The head of a guide robot nods by walking a motor pinion round a fixed gear. This part is the fixed gear.

Datum: the axis of a horizontal steel pin, and the clip near its end.
- The pin is 7.97 mm across, with two horizontal flats 6.2 mm apart. The gear must not turn on it.
- Between the clip and a bearing's inner ring there are 13.1 mm. That ring is 10.5 mm across; the ring round it turns and must not be touched.
- The pinion has 20 teeth of module 1, 20 degree pressure angle, 8 mm wide, starting at the clip. Its axis is 30 mm from the pin's, behind it.
- It travels from 28 degrees below level to 13 above.
- A slip clutch limits the torque on this gear to 1.2 N m.

Quiet running without grease is wanted, as people stand close by. 1,000 a year.

A centre distance of 30 mm and a 20-tooth pinion call for 40 teeth, but the head swings only 41 degrees. Ten teeth, spread over 81 degrees, keep about two spare at each end. A full wheel would only take up room.

At 20 mm radius, 1.2 N m is 60 N on the teeth, or about 19 MPa at a root 8 mm wide. Moulded nylon with 30% glass takes that, and runs quietly without grease.

The flats are the harder place. I let the hub run on past the teeth to 12.95 mm, so the flats bear along all of it: about 22 MPa at the edges, where 8 mm would give 36. The hub narrows to 10.4 mm at its end and touches only the bearing's inner ring.

A recess 4 mm deep between hub and rim avoids a thick lump that would shrink unevenly and pull the teeth out of true.

CAD program (build123d, mm):

```python
"""Gear segment.

The pin's axis is z, from the clip at z = 0 toward the bearing; as fitted, x points back to the pinion at level and y points up.
"""

import math
from build123d import *

PLATE = 3
YOKE_X = 102
CHEEK_X = 76
TILT_BEARING = (8, 16, 5)
TILT_FLANGE = 1.1
PIN_FLAT = 3.1
PIN_FLOAT = 1.5
MODULE = 1
SEGMENT_TEETH = 40
GEAR_W = 8
GEAR_X = 62
WAYS = {"x": Vector(1, 0, 0), "y": Vector(0, 1, 0), "z": Vector(0, 0, 1)}


def across(axis, at):
    """The sketch plane square to an axis; its coordinates are (y, z), (x, z) or (x, y)."""
    return {"x": Plane.YZ.offset(at), "y": Plane.XZ.offset(-at), "z": Plane.XY.offset(at)}[axis]


def polar(r, degrees, centre=(0, 0)):
    return centre[0] + r * math.cos(math.radians(degrees)), centre[1] + r * math.sin(math.radians(degrees))


def rects(spots, w, h, r=0):
    with BuildSketch() as sketch, Locations(*spots):
        RectangleRounded(w, h, r) if r else Rectangle(w, h)
    return sketch.sketch


def discs(spots, d):
    with BuildSketch() as sketch, Locations(*spots):
        Circle(d / 2)
    return sketch.sketch


def disc(d, centre=(0, 0)):
    return discs([centre], d)


def poly(points, r=0):
    turning = sum(a[0] * b[1] - a[1] * b[0] for a, b in zip(points, [*points[1:], points[0]]))
    with BuildSketch() as sketch:
        Polygon(*(points if turning > 0 else points[::-1]), align=None)
        if r:
            fillet(sketch.vertices(), r)
    return sketch.sketch


def pad(sketch, axis, start, end, mode=Mode.ADD):
    """Extrudes a sketch along an axis, from one coordinate to another."""
    return extrude(across(axis, start) * sketch, abs(end - start), dir=WAYS[axis] * math.copysign(1, end - start), mode=mode)


def pocket(sketch, axis, start, end):
    return pad(sketch, axis, start, end, Mode.SUBTRACT)


def turn(profile, mode=Mode.ADD):
    """Revolves a profile of (diameter, z) points about z."""
    return revolve(Plane.XZ * poly([(d / 2, z) for d, z in profile]), Axis.Z, mode=mode)


def turned(outside, bore=None):
    """Revolves an outside profile round its bore, or solid."""
    return turn([*outside, *reversed(bore or [(0, outside[0][1]), (0, outside[-1][1])])])


PIN_SHOULDER, PIN_GROOVE = YOKE_X - CHEEK_X - PLATE - TILT_FLANGE - PIN_FLOAT, YOKE_X - GEAR_X
PIN_FLAT_Z = PIN_SHOULDER + PIN_FLOAT + TILT_BEARING[2]
SEGMENT_L = PIN_GROOVE - PIN_FLAT_Z - 0.15


def gear_outline(teeth, first, count):
    """Involute teeth, 20 degrees, with 0.07 of backlash each; the first stands at an angle. Fewer than all make a sector."""
    pitch, pressure = MODULE * teeth / 2, math.radians(20)
    base, root, tip = pitch * math.cos(pressure), pitch - 1.25 * MODULE, pitch + MODULE

    def half_width(r):
        slope = math.acos(min(base / r, 1))
        return math.degrees((math.pi * MODULE / 2 - 0.07) / 2 / pitch + math.tan(pressure) - pressure - math.tan(slope) + slope)

    with BuildSketch() as sketch:
        with BuildLine():
            feet = []
            for middle in (first + 360 / teeth * k for k in range(count)):
                flanks = [[polar(r, middle + way * half_width(r)) for r in (root, max(base, root + 0.2), pitch, tip)] for way in (-1, 1)]
                for flank in flanks:
                    Line(*flank[:2])
                    ThreePointArc(*flank[1:])
                    feet.append(flank[0])
                Line(flanks[0][-1], flanks[1][-1])
            for a, b in zip(feet[1::2], feet[2::2]):
                Line(a, b)
            Polyline(feet[-1], *([] if count == teeth else [(-1, 6), (-1, -6)]), feet[0])
        make_face()
    return sketch.sketch


with BuildPart() as segment:
    pad(gear_outline(SEGMENT_TEETH, -45, 10) + disc(13), "z", 0, GEAR_W)
    turned([(12.8, GEAR_W), (12.6, SEGMENT_L - 1), (10.4, SEGMENT_L)])
    hollow = (disc(33) - disc(14)) & poly([(0, 0), polar(24, -42), (24, 0), polar(24, 33)])
    extrude(across("z", GEAR_W) * hollow, 4 - GEAR_W, taper=1, mode=Mode.SUBTRACT)
    seat = disc(TILT_BEARING[0] + 0.04) & rects([(0, 0)], 12, 2 * PIN_FLAT + 0.04)
    pocket(seat, "z", 0, SEGMENT_L)  # the flats bear over the whole hub

result = segment.part
```
